Hold a robot's cable bundle to a flat seat at three places, so that it neither slips nor chafes. The bundle lies in a slit rubber block, 32 mm wide, 31 mm high and 18 mm long along the cables. The block stands on the seat midway between two M5 screws, which are 72 mm apart across the bundle. Expect a pull of about 100 N along the cables, millions of small movements, and spray. With three to a robot, 4,500 are needed a year.

A hat-shaped strap presses the block onto its seat from three sides. Four bends in one 2 mm strip of DC01 make it; this soft steel takes an inside radius of 2 mm without trouble. Laser and brake need no tool of their own, and the strip is tumbled to break its edges, then painted.

Inside, the hat measures 32 x 29 mm, which is 2 mm lower than the block. At the block's own height, tightening the screws onto the seat would close the slit but not squeeze the rubber, and the clamp would have no sure grip against the pull of 100 N. With a bundle that fills the block's 20 mm bore, the 11 mm of rubber above and below it then give way by 18%. At a modulus of about 3.6 MPa that presses on 20 x 16 mm with some 210 N, and at a friction of 0.3 the two faces hold about 125 N without crushing the cables. The strip is 16 mm wide, so the rubber stands out by 1 mm on each side and the steel's edge stays away from the bundle. Each foot is 24 mm long and has a 5.5 mm hole. The holes lie 18 mm from the uprights, which leaves room for the screw head and a key.

CAD program (build123d, mm):

```python
"""Cable clamp. The origin lies on the seat at the end of one foot, 44 mm from the middle between the screws; x runs across the bundle, z away from the seat."""

import math
from collections import namedtuple
from build123d import *

Strip = namedtuple("Strip", "thickness legs angles outline holes windows")  # holes: (leg, along, across, diameter)


def corners(*points):
    """The outline through anticlockwise corners (u, v, radius)."""
    circles = []
    for before, (u, v, r), after in zip(points[-1:] + points, points, points[1:] + points[:1]):
        back, on = ((Vector(p[0], p[1]) - Vector(u, v)).normalized() for p in (before, after))
        centre = Vector(u, v) + (back + on) * (r / abs(back.cross(on).Z))
        circles.append((centre.X, centre.Y, math.copysign(r, on.cross(back).Z)))
    return circles


CLEAR = {3: 3.4, 4: 4.5, 5: 5.5, 6: 6.6, 8: 9, 10: 11, 12: 13, 16: 18}
SHEET_K = 0.38
LINER = (32, 18, 31)
SQUEEZE = 2  # the hat is that much lower inside than the block, so that the rubber grips the bundle
CLAMP = Strip(2, (24, LINER[2] - SQUEEZE - 6, LINER[0] - 4, LINER[2] - SQUEEZE - 6, 24), (90, -90, -90, 90), [(0, 0, -8, 2), (4, 24, -8, 2), (4, 24, 8, 2), (0, 0, 8, 2)], [(0, 8, 0, CLEAR[5]), (4, 16, 0, CLEAR[5])], [])
SKETCH_PLANE = {"X": Plane.YZ, "Y": Plane.XZ, "Z": Plane.XY}


def spot(side, point, level):
    """The point at that level along the side's axis."""
    k = "XYZ".index(side[-1])
    return Vector(*point[:k], level, *point[k:2])


def belt(circles, inset=0.0):
    """Lines and arcs round the circles of an outline: (start, middle or None, end)."""
    circles = [(Vector(u, v), r - inset) for u, v, r in circles]
    normals = []
    for (a, ra), (b, rb) in zip(circles, circles[1:] + circles[:1]):
        normals.append(math.atan2((b - a).Y, (b - a).X) - math.acos((ra - rb) / (b - a).length))
    rim = lambda k, angle: circles[k][0] + Vector(math.cos(angle), math.sin(angle)) * circles[k][1]
    parts = []
    for k, (_, r) in enumerate(circles):
        turn = math.copysign((math.copysign(1, r) * (normals[k] - normals[k - 1])) % math.tau, r)
        parts.append((rim(k, normals[k - 1]), rim(k, normals[k - 1] + turn / 2), rim(k, normals[k])))
        parts.append((rim(k, normals[k]), None, rim((k + 1) % len(circles), normals[k])))
    return parts


def sketch(outline, axis="Z", level=0.0, inset=0.0):
    with BuildSketch(mode=Mode.PRIVATE) as drawn:
        with BuildLine():
            for start, middle, end in belt(outline, inset):
                Line(start, end) if middle is None else ThreePointArc(start, middle, end)
        make_face()
    return Pos(spot(axis, (0, 0), level)) * (SKETCH_PLANE[axis] * drawn.sketch.face())


def bend_allowance(strip, k):
    return math.radians(abs(strip.angles[k])) * strip.thickness * (1 + SHEET_K)


def unrolled(strip, leg, along):
    return along + sum(strip.legs[k] + bend_allowance(strip, k) for k in range(leg))


def leg_place(strip, leg):
    """Where a leg of a folded strip starts; bends have an inside radius of one thickness."""
    place = Location()
    for length, angle in zip(strip.legs[:leg], strip.angles):
        centre = strip.thickness * (2 if angle > 0 else -1)
        place *= Pos(length, 0, centre) * Rot(0, -angle, 0) * Pos(0, 0, -centre)
    return place


def blank(strip):
    def shape(points):
        points = [(unrolled(strip, leg, along), across, r) for leg, along, across, r in points]
        anticlockwise = sum(a[0] * b[1] - a[1] * b[0] for a, b in zip(points, points[1:] + points[:1])) > 0
        return sketch(corners(*points[:: 1 if anticlockwise else -1]))

    with BuildSketch() as flat:
        add(shape(strip.outline))
        for window in strip.windows:
            add(shape(window), mode=Mode.SUBTRACT)
        for leg, along, across, d in strip.holes:
            with Locations((unrolled(strip, leg, along), across)):
                Circle(d / 2, mode=Mode.SUBTRACT)
    return flat.sketch.face()


def folded(strip):
    flat = Solid.extrude(blank(strip), (0, 0, strip.thickness))
    with BuildPart(mode=Mode.PRIVATE) as part:
        for k, length in enumerate(strip.legs):
            leg = (Pos(-unrolled(strip, k, 0), 0, 0) * flat) & Solid.make_box(length, 800, 10, Plane((0, -400, -1)))
            add(leg_place(strip, k) * leg)
            if k < len(strip.angles):
                up = strip.angles[k] > 0
                hinge = Axis((length, 0, strip.thickness * (2 if up else -1)), (0, -1 if up else 1, 0))
                add([leg_place(strip, k) * Solid.revolve(face, abs(strip.angles[k]), hinge) for face in leg.faces().group_by(Axis.X)[-1]])
    return part.part


with BuildPart() as clamp:
    add(folded(CLAMP))

result = clamp.part
```
